The upper of two plates that hold the six arms of a crop-spraying drone lies on the arm clamps and takes M4 bolts at 80 and 150 mm from the centre, 22 mm to either side of arms at 0°, 60° and so on, and M3 spacers at 144 mm on 30, 150, 210 and 330° and at 162 mm on 90 and 270°. Each arm pushes it inward with up to 2.5 kN; a 116 mm round circuit board below must stay reachable from above, and 3 mm leads rise between the arms 80 to 83 mm from the centre. A canopy closes round it, its inside 161 mm from the centre at the arms, 158 mm midway between them at the sides and 178 mm at nose and tail, and 300 plates are needed a year in a place that pesticide can splash.

The plate is flat and carries its load in its own plane, so it is laser cut from 2 mm 6061-T6 and anodised against the spray. Its edge stays about 4 mm inside the canopy: 157 mm from the centre at the arms, 154 mm at the sides and 174 mm at nose and tail.

A round opening of 70 mm radius gives access to the board. Six notches, 24 mm wide and reaching out to 92 mm, let the leads rise between the arms. Their mouths are rounded to 5 mm.

The narrowest part of the remaining ring lies at a side notch: 154 − 92 = 62 mm, less a 3.4 mm screw hole. Six inward pushes of 2.5 kN at 60° put 2.5 kN along the ring, so the mean stress is 2,500 / (58.6 × 2) = 21 MPa. That leaves room for the bending between the arms.

The model, in build123d:

```python
"""Top plate."""

import math
from build123d import *

ARMS = 6
ARM_PITCH = 360 / ARMS
CLEAR = {2.5: 2.9, 3: 3.4, 4: 4.5, 5: 5.5, 6: 6.6}
BODY_ARM_FACE, BODY_SIDE_FACE, BODY_NOSE = 165, 162, 182  # from the centre
NOSE_FLANK, NOSE_FLANK_ANGLE = 80, 10
BODY_CORNER_R, BODY_NOOK_R = 12, 8
TOP_T = 2
CLAMP_AT = (80, 150)
CLAMP_BOLT_Y = 22
OPENING_R, NOTCH_R, NOTCH_W = 70, 92, 24  # in the top plate
POST_AT = [(144, 30), (162, 90), (144, 150), (144, 210), (162, 270), (144, 330)]  # radius and angle


def sin(angle):
    return math.sin(math.radians(angle))


def cos(angle):
    return math.cos(math.radians(angle))


def polar(radius, angle, across=0.0):
    return (radius * cos(angle) - across * sin(angle), radius * sin(angle) + across * cos(angle))


def body_outline(grow=0.0):
    """The plan of the body: six arm faces, four side faces, a nose and a tail."""
    quarter = [(30, BODY_SIDE_FACE), (60, BODY_ARM_FACE), (NOSE_FLANK_ANGLE, NOSE_FLANK)]
    half = [(0, BODY_ARM_FACE), *quarter, (90, BODY_NOSE), *[(180 - a, d) for a, d in quarter[::-1]]]
    sides = [(a + turn, d + grow) for turn in (0, 180) for a, d in half]
    corners = []
    for (a, p), (b, q) in zip(sides, sides[1:] + sides[:1]):
        radius = BODY_CORNER_R + grow if sin(b - a) > 0 else BODY_NOOK_R - grow
        corners.append((Vector(p * sin(b) - q * sin(a), q * cos(a) - p * cos(b)) / sin(b - a), radius))
    with BuildSketch() as outline:
        Polygon(*[corner for corner, _ in corners], align=None)
        for corner, radius in corners:
            fillet(outline.vertices().sort_by_distance(corner)[0], radius)
    return outline.sketch.face()


CLAMP_BOLTS = [polar(r, k * ARM_PITCH, y) for k in range(ARMS) for r in CLAMP_AT for y in (-CLAMP_BOLT_Y, CLAMP_BOLT_Y)]
POSTS = [polar(*post) for post in POST_AT]

outline = body_outline(-8)
with BuildPart() as plate:
    with BuildSketch() as sketch:
        add(outline)
        Circle(OPENING_R, mode=Mode.SUBTRACT)
        for angle in (30, 90, 150):
            SlotOverall(2 * NOTCH_R, NOTCH_W, rotation=angle, mode=Mode.SUBTRACT)
        fillet([v for v in sketch.vertices() if abs(Vector(v).length - OPENING_R) < 0.01 and abs(v.Y) > 1], 5)
        with Locations(*CLAMP_BOLTS):
            Circle(CLEAR[4] / 2, mode=Mode.SUBTRACT)
        with Locations(*POSTS):
            Circle(CLEAR[3] / 2, mode=Mode.SUBTRACT)
    extrude(amount=TOP_T)

result = plate.part
```
